- Holds the live copper bars of a 36 V, 60 A battery module behind a hatch in its steel rear panel, and insulates them.
- Datum: hatch centre on the panel's inner face; x across, y up, depth inward.
- Panel: four screws at x ±50, y ±27.
- Bars, 2 thick, their main strips 14 wide. Plus bar: centred on y -15, x -49 to 49, back face at depth 17.5, 2.9 mm screws at x ±27. Two link bars: y 15, x 5 to 49 each side, same depth, one screw each at x ±27. Minus bar: y -1, front face at depth 26.5, screws at x ±27, entered from its far side.
- M5 nuts on the bars are tightened in place.
- A plastic liner, 68 x 56 outside with 2 mm walls, comes from the hatch down to the bars' front faces. A dropped nut must stay in reach.
- Warm, enclosed, must not feed a flame. 4,000 a year.

The block must insulate, stay stiff when warm and resist flame, so I mould it in PBT with 30% glass, grade V0.

A plate of 110 x 64 x 2.5 mm separates the two polarities: the minus bar lies on its back, the others stand 6.5 mm clear of its front on ribs. Screw bosses are 6.4 mm with 2.3 mm pilot holes, 8 mm deep.

Plus and minus bars have two screws each and can't turn. A link bar has only one, so a nut's torque would swing it. Fences 2.4 mm thick run along both its edges, 14.2 mm apart at their roots, and rise 1.5 mm above the bar's seat.

Four 8 mm posts reach the panel. They are cored from the back, which keeps their walls near 2 mm and avoids sink marks. A wall with the liner's outline stands on the plate up to the bars, so liner and wall leave only the bars' own thickness open, too little for an M5 nut.

Ribs and walls have 1° of draft, the posts 1.5°.

The model, in build123d:

```python
"""Fuse block. The origin lies 48 below the hatch centre, on the plate's back (depth 26.5); y is up, z runs toward the panel."""

from build123d import *

WALL = 2
POST_D = 8
POLES = 16
BOSS_D = 6.4
PILOT = 2.3
PILOT_L = 9.5
BLOCK_W = 110
BLOCK_L = 64
BLOCK_T = 2.5
BLOCK_H = 9
BLOCK_DEPTH = 26.5
BAR_W = 14
FUSE_PITCH = 30
FUSE_X = 12
FUSE_Y = 48
LUG_X = 42
PLUS_Y, LINK_Y, LINK_X = FUSE_Y - FUSE_PITCH / 2, FUSE_Y + FUSE_PITCH / 2, (FUSE_X + LUG_X) / 2
MINUS_Y = LINK_Y - POLES
LINER_W, LINER_H, FENCE_T, BAR_PILOT_L = 68, 56, 2.4, 8
BLOCK_POSTS = [Pos(0, FUSE_Y) * at for at in GridLocations(100, 54, 2, 2)]
UNDER = (Align.CENTER, Align.CENTER, Align.MAX)
BOTH = (-1, 1)
PLUS_BAR, MINUS_BAR = Pos(0, PLUS_Y, BLOCK_H), Pos(0, MINUS_Y) * Rot(180, 0, 0)
LINK_BARS = [Pos(hand * LINK_X, LINK_Y, BLOCK_H) for hand in BOTH]
BAR_SCREWS = [copper * Pos(hand * LINK_X, 0) for copper in (PLUS_BAR, MINUS_BAR) for hand in BOTH] + LINK_BARS


def pilots(places, depth=PILOT_L):
    """Drafted holes for tapping screws."""
    with Locations(places):
        Cone(PILOT / 2 - 0.05, PILOT / 2 + 0.05, depth, align=UNDER, mode=Mode.SUBTRACT)


def liner_section(out=0):
    with BuildSketch() as section:
        RectangleRounded(LINER_W + 2 * out, LINER_H + 2 * out, WALL + 1 + out)
        RectangleRounded(LINER_W - 2 * WALL, LINER_H - 2 * WALL, 1, mode=Mode.SUBTRACT)
    return section.sketch


fence = (BAR_W + FENCE_T) / 2 + 0.1
with BuildPart() as block:
    # a wall under the hatch liner, so that a dropped nut stays in reach
    extrude(Pos(0, FUSE_Y, BLOCK_T) * liner_section(), amount=BLOCK_H - BLOCK_T)
    draft(block.faces().filter_by(Axis.Z, reverse=True), Plane.XY.offset(BLOCK_T), 1)
    with BuildSketch(), Locations((0, FUSE_Y)):
        RectangleRounded(BLOCK_W, BLOCK_L, 5)
    extrude(amount=BLOCK_T)
    # ribs under the bars, and fences that take the nuts' torque
    for rows, thick, height in (((PLUS_Y, LINK_Y), 1.8, BLOCK_H), ((LINK_Y - fence, LINK_Y + fence), FENCE_T, BLOCK_H + 1.5)):
        with BuildSketch(Plane.XY.offset(BLOCK_T)), Locations([(0, y) for y in rows]):
            Rectangle(2 * LUG_X + 6, thick)
        extrude(amount=height - BLOCK_T, taper=1)
    with BuildSketch(Plane.XY.offset(BLOCK_T)), Locations([(at.position.X, at.position.Y) for at in BAR_SCREWS]):
        Circle(BOSS_D / 2)
    extrude(amount=BLOCK_H - BLOCK_T, taper=1)
    pilots(BAR_SCREWS, BAR_PILOT_L)
    # hollow posts up to the rear panel
    with BuildSketch(Plane.XY.offset(BLOCK_T)), Locations(BLOCK_POSTS):
        Circle(POST_D / 2)
    extrude(amount=BLOCK_DEPTH - BLOCK_T, taper=1.5)
    with BuildSketch(), Locations(BLOCK_POSTS):
        Circle(POST_D / 2 - WALL)
    extrude(amount=BLOCK_DEPTH - PILOT_L - WALL, taper=1.5, mode=Mode.SUBTRACT)
    pilots([at * Pos(0, 0, BLOCK_DEPTH) for at in BLOCK_POSTS])

result = block.part
```
